Please design the body of the valve that opens the pump's outlet to the nozzle. Measure from where valve axis and port axis cross.

- Outlet: nose for 6.35 x 4.35 mm tube flared to 6.4, root at 31.5 mm. Its M12 x 1.25 nut bottoms 11.2 mm behind the root and ends 12 mm beyond it.
- Inlet, opposite: nose for 4 x 3 mm tube flared to 5, root at 22.7 mm. Its M8 x 1.25 nut bottoms 7.7 mm behind the root.
- Above the port axis: diaphragm rim, 18 to 20 mm wide, face at 7.7 mm; flat 5.8 mm tip, shut at 6.9, lifting 0.3; housing with 20 mm spigot, seated at 16.5.
- Four M3 tie screws, 20 mm (along the ports) x 15 mm apart, reach a nut plate 8 mm below.

Resist and PGMEA at 0.3 MPa may touch no metal or rubber. Liquid displaced by the closed valve's diaphragm mustn't reach the nozzle. A hand pushes the outlet nut's end sideways with 45 N. We need 800 a year.

The body carries the resist, so it is PFA, with both noses turned on it: no separate fitting needs a seal. It is milled from annealed stock, because a moulded block of 30 x 24 x 24.5 mm would shrink unevenly and spoil the flat seat.

Resist enters beside the seat and leaves through it. The shut seat then stands between the moving diaphragm and the nozzle. The 2.5 mm seat bore opens by a cone to 4.7 mm, so 0.3 mm of lift frees π x 4.7 x 0.3 = 4.4 mm²; at 2.5 mm it would free only 2.4. The land is 0.5 mm wide. The bowl round it has a 45° outer wall, which avoids a square corner there for resist to stand in.

A 15 mm collar, 5.3 mm long, gives the outlet nut its stop. With no help from the nut's seat, 45 N bends the M12 thread's root with 45 x 21.2/110 = 8.7 MPa. The tie screws pass right through, so no thread is cut in soft PFA for them.

CAD program (build123d, mm):

```python
"""Dispense valve body. Its outlet is the pump's: the nose for 1/4 inch tube.
z = 0 is the back of the diaphragm's rim, 9 mm above the port axis; the outlet points along +x."""

import math
from typing import NamedTuple
from build123d import *

DRILL_POINT = 140
CLEAR_M3 = 3.4
TONGUE_X = 1
OUTLET_END = -27.5
TUBE_D = 4
TUBE_WALL = 0.5
BIG_TUBE_D, BIG_TUBE_WALL = 6.35, 1
NOSE_D, BIG_NOSE_D, FLARE, FLARE_CONE = 5, 6.4, 6, 1
BORE, FITTING_BORE, BIG_FITTING_BORE, OVERRUN = 2.5, 2.6, 4, 0.5  # of the seats, and of the noses
THREAD_CHAMFER = 0.8
NUT_THREAD = 8
BIG_NUT_THREAD = 12
NUT_BACK = 7.5
BIG_NUT_BACK = 11
BIG_NUT_FRONT = 12
TAKE_UP = 0.2
NOSE_REACH = NUT_BACK + TAKE_UP  # from the body's inlet face to the root of the inlet's nose
OUTLET_COLLAR_D = 15
NOSE_LAND = 0.5
BIG_END = {"thread": BIG_NUT_THREAD, "flare": BIG_NOSE_D, "tube_bore": BIG_TUBE_D - 2 * BIG_TUBE_WALL, "bore": BIG_FITTING_BORE}
BACKING_T = 7
VALVE_W = 24
VALVE_SCREW_X, VALVE_SCREW_Y = 10, 7.5
VALVE_SINK = 0.5
SIDE_PORT = 4.5
BODY_FACE = VALVE_SINK + BACKING_T
SPIGOT_D = 20
SEAT_R, SEAT_Z, SEAT_CONE = 2.85, -2.1, 1.1
WEB_R = 9
RIM_T = 1.3
CAVITY_Z = -2.8
CAVITY_FLOOR_R = WEB_R + CAVITY_Z + RIM_T  # the bowl's outer wall slopes at 45 degrees, and leaves no square corner at its foot
BODY_END = 15  # from an in-line valve's axis to its inlet and its outlet
PORT_Z, BODY_Z, BODY_CHAMFER = -9, -17, 1
VALVE_SCREWS = [(x, y) for x in (-VALVE_SCREW_X, VALVE_SCREW_X) for y in (-VALVE_SCREW_Y, VALVE_SCREW_Y)]
DISPENSE_X = TONGUE_X + BODY_END
UP = (0, 0, 1)
DOWN = (0, 0, -1)
FRONT = (-1, 0, 0)
REAR = (1, 0, 0)
ON_BASE = (Align.CENTER, Align.CENTER, Align.MIN)


def place(at, way, across=None):
    """The place of a piece whose z points along way, and its x along across."""
    return Location(Plane(origin=at, x_dir=across or (UP if abs(way[0]) > 0.5 else REAR), z_dir=way))


def half_section(*corners):
    """The sketch of a turned shape, as (radius, z) corners."""
    with BuildSketch(Plane.XZ) as sketch:
        Polygon(*corners, align=None)
    return sketch.sketch


def block(xs, ys, zs, mode=Mode.ADD):
    """A box between two values on each axis."""
    with Locations((sum(xs) / 2, sum(ys) / 2, sum(zs) / 2)):
        Box(*(abs(b - a) for a, b in (xs, ys, zs)), mode=mode)


class Drilling(NamedTuple):
    """A row of a hole table: drilled d to depth, then tapped, reamed or counterbored to size over length, and countersunk to mouth."""
    name: str
    points: list
    way: tuple
    d: float
    depth: float
    through: bool = False
    then: str = ""
    size: float = 0
    length: float = 0
    mouth: float = 0
    point: float = DRILL_POINT


def cut_holes(table):
    for row in table:
        r, wide = row.d / 2, (row.size or row.d) / 2
        tip = 0 if row.through else r / math.tan(math.radians(row.point / 2))
        mouth = [(row.mouth / 2, 0), (wide, row.mouth / 2 - wide)] if row.mouth else [(wide, 0)]
        wall = [(wide, row.length), (r, row.length), (r, row.depth)] if 0 < row.length < row.depth else [(wide, row.depth)]
        with BuildPart(mode=Mode.PRIVATE) as hole:
            revolve(half_section((0, 0), *mouth, *wall, (0, row.depth + tip)), Axis.Z)
        with Locations(*(place(at, row.way) for at in row.points)):
            add(hole.part, mode=Mode.SUBTRACT)


def valve_cavity(bore_depth, side_depth, side):
    """What a valve takes out of its body: the rim's ledge, the bowl round the seat's flat land, the seat's bore and the side port."""
    with BuildPart() as part:
        revolve(half_section((0, -bore_depth), (BORE / 2, -bore_depth), (BORE / 2, SEAT_Z - SEAT_CONE), (BORE / 2 + SEAT_CONE, SEAT_Z),
                             (SEAT_R, SEAT_Z), (SEAT_R, CAVITY_Z), (CAVITY_FLOOR_R, CAVITY_Z), (WEB_R, -RIM_T),
                             (SPIGOT_D / 2, -RIM_T), (SPIGOT_D / 2, BODY_FACE), (0, BODY_FACE)), Axis.Z)
        with Locations((side, 0, -side_depth)):
            Cylinder(BORE / 2, side_depth, align=ON_BASE)
    return part.part


def valve_body_holes():
    return [Drilling("tie screws", [(x, y, BODY_FACE) for x, y in VALVE_SCREWS], DOWN, CLEAR_M3, BODY_FACE - BODY_Z, through=True)]


def in_line_body():
    """In by the nose and the side port at -x, out through the seat at +x, so that the shut seat keeps the web's breathing from the nozzle."""
    nose, cavity = flare_nose(NOSE_REACH), valve_cavity(*BODY_PORTS)
    with BuildPart() as part:
        block((-BODY_END, BODY_END), (-VALVE_W / 2, VALVE_W / 2), (BODY_Z, BODY_FACE))
        chamfer(part.edges().filter_by(Axis.Z), BODY_CHAMFER)
        add(BODY_INLET[0] * nose)
        add(BODY_CAVITY * cavity, mode=Mode.SUBTRACT)
        cut_holes([nose_bore(*BODY_INLET), *valve_body_holes()])
    return part.part


def flare_end(root, thread=NUT_THREAD, flare=NOSE_D, tube_bore=TUBE_D - 2 * TUBE_WALL, bore=FITTING_BORE, land=NOSE_LAND):
    """The corners of a thread's end and of the nose that a flared tube goes over; the nut seals the tube on the nose's cone."""
    r, run = thread / 2, FLARE_CONE / ((flare - tube_bore) / 2)
    nose, tip = flare / 2, bore / 2 + land
    return [(r, root - THREAD_CHAMFER), (r - THREAD_CHAMFER, root), (nose, root), (nose, root + FLARE), (tip, root + FLARE + run * (nose - tip))]


def flare_nose(reach, foot=((NUT_THREAD / 2, 0),), **sizes):
    """Thread and nose, before they are bored, on the corners of a foot."""
    end = flare_end(reach, **sizes)
    with BuildPart() as part:
        revolve(half_section((0, foot[0][1]), *foot, *end, (0, end[-1][1])), Axis.Z)
    return part.part


def nose_bore(at, depth, reach=NOSE_REACH, **sizes):
    """From the tip of a nose to a depth under the face that it stands on."""
    length, bore = flare_end(reach, **sizes)[-1][1], sizes.get("bore", FITTING_BORE)
    return Drilling("passage", [tuple((at * Pos(0, 0, length)).position)], tuple(-at.z_axis.direction), bore, length + depth)


def outlet_nose():
    collar = [(OUTLET_COLLAR_D / 2, 0), (OUTLET_COLLAR_D / 2, OUTLET_COLLAR), (BIG_NUT_THREAD / 2, OUTLET_COLLAR)]
    return flare_nose(OUTLET_REACH, collar, **BIG_END)


OUTLET_ROOT = OUTLET_END + BIG_NUT_FRONT
OUTLET_REACH = DISPENSE_X - BODY_END - OUTLET_ROOT
OUTLET_COLLAR = OUTLET_REACH - BIG_NUT_BACK - TAKE_UP
BODY_PORTS = (-PORT_Z, -PORT_Z, SIDE_PORT)
BODY_INLET = place((-BODY_END, 0, PORT_Z), FRONT), BODY_END - SIDE_PORT + OVERRUN
BODY_OUTLET = place((BODY_END, 0, PORT_Z), REAR), BODY_END + OVERRUN
BODY_CAVITY = Rot(0, 0, 180)

with BuildPart() as part:
    add(in_line_body())
    add(BODY_OUTLET[0] * outlet_nose())
    cut_holes([nose_bore(*BODY_OUTLET, OUTLET_REACH, **BIG_END)])

result = part.part
```
